One bracket is to hold two sensors at the front of a robot's base: a laser scanner and, below it, a depth camera that looks forward. The scanner must stand level within half a degree, or its beam meets the floor or passes over obstacles.

Datum: the scanner's axis, in the plane of its base; x points forward and z up.

- The scanner stands on that plane. It has M3 threads at (±21.5, ±21.5) and weighs 115 g.
- Four M3 posts hang from the plate above and end in the same plane, at x = 16 and x = -24, y = ±38.
- The camera's flat back lies in the plane x = 37. Its two M3 threads are at y = ±22.5, z = -10. Its USB-C socket lies midway between them, with its long side along y, and the plug goes in from behind.
- The camera weighs 55 g.

It is dry in there. Plan for 4,000 brackets a year.

The scanner and the four posts share one plane, so a single flat face can carry both, and no bend comes between them. Half a degree over the posts' 40 mm spacing is 0.35 mm, which flat sheet on equal posts should keep.

I make an angle from 2 mm galvanised steel, laser-cut and bent once. Its foot is 70 mm long and 90 mm wide, and leaves at least 7 mm between hole centres and edges. Eight 3.4 mm holes take the screws of scanner and posts, all from below.

The leg turns down at the front, with its outer face at x = 37, and the camera screws flat against it. It is 15 mm deep, enough for the two camera holes at 10 mm.

Between them a notch, 16 mm wide and open at the bottom, lets the plug through to the camera's socket.

CAD program (build123d, mm):

```python
"""Sensor tray. An angle that carries the lidar; its leg takes the depth camera's two screws and lets its plug through.

It is drawn upside down: x points back and z down. The leg's outer face lies on x = 0, the scanner's axis on x = 37 and its plane on z = 0.
LIDAR_X, SENSOR_POSTS and CAMERA_BACK count from the robot's middle, with its front at -x; only the first CAMERA_BACK is used here.
"""

import math
from build123d import *

SIDES = (-1, 1)
CLEAR = {3: 3.4, 4: 4.5, 5: 5.5, 6: 6.6}  # clearance holes, ISO 273


def corners(x, y, about=(0, 0)):
    return [(about[0] + a * x, about[1] + b * y) for a in SIDES for b in SIDES]


SHEET_T = 2
LIDAR_X = -176
LIDAR_HOLES = corners(21.5, 21.5)
SENSOR_POSTS = corners(20, 38, (LIDAR_X + 4, 0))
CAMERA_BACK = (-213, -182)
CAMERA_SCREW_Y = 22.5
CAMERA_RISE = 10


def moved(points, by):
    return [(x + by[0], y + by[1]) for x, y in points]


def holes(*groups):
    """Circles for each (diameter, points). A tapped hole has its thread's major diameter."""
    return Sketch([Pos(*p) * Face(Wire.make_circle(d / 2)) for d, points in groups for p in points])


def bent_strip(points, t, r):
    """The section of a strip t thick, whose middle line runs through points, with bends of inner radius r."""
    with BuildSketch(mode=Mode.PRIVATE) as section:
        ways = [(Vector(b) - Vector(a)).normalized() for a, b in zip(points, points[1:])]
        lefts = [Vector(-w.Y, w.X) * t / 2 for w in ways]
        shifts = [lefts[0], *((a + b) / (1 + 4 * a.dot(b) / t**2) for a, b in zip(lefts, lefts[1:])), lefts[-1]]
        Polygon(*[Vector(p) - s for p, s in zip(points, shifts)], *[Vector(p) + s for p, s in zip(points, shifts)][::-1], align=None)
        for point, shift, a, b in zip(points[1:], shifts[1:], ways, ways[1:]):
            inward = shift * math.copysign(1, a.cross(b).Z)
            fillet(section.vertices().sort_by_distance(Vector(point) + inward)[0], r)
            fillet(section.vertices().sort_by_distance(Vector(point) - inward)[0], r + t)
    return Plane.XZ * section.sketch


def angle(foot, rise, width, t=SHEET_T):
    """A bent angle: its foot lies on z = 0 along +x, the outside of its leg on x = 0; the inner radius is t."""
    mid = t / 2
    with BuildPart() as part:
        extrude(bent_strip([(foot, mid), (mid, mid), (mid, rise)], t, t), width / 2, both=True)
    return part.part


with BuildPart() as bracket:
    add(angle(70, CAMERA_RISE + 5, 90))
    extrude(holes((CLEAR[3], moved(SENSOR_POSTS + moved(LIDAR_HOLES, (LIDAR_X, 0)), (-CAMERA_BACK[0], 0)))), SHEET_T, mode=Mode.SUBTRACT)
    with BuildSketch(Plane.YZ):
        add(holes((CLEAR[3], [(s * CAMERA_SCREW_Y, CAMERA_RISE) for s in SIDES])))
        with Locations((0, CAMERA_RISE + 4)):
            RectangleRounded(16, 16, 1.5)
    extrude(amount=SHEET_T, mode=Mode.SUBTRACT)

result = bracket.part
```
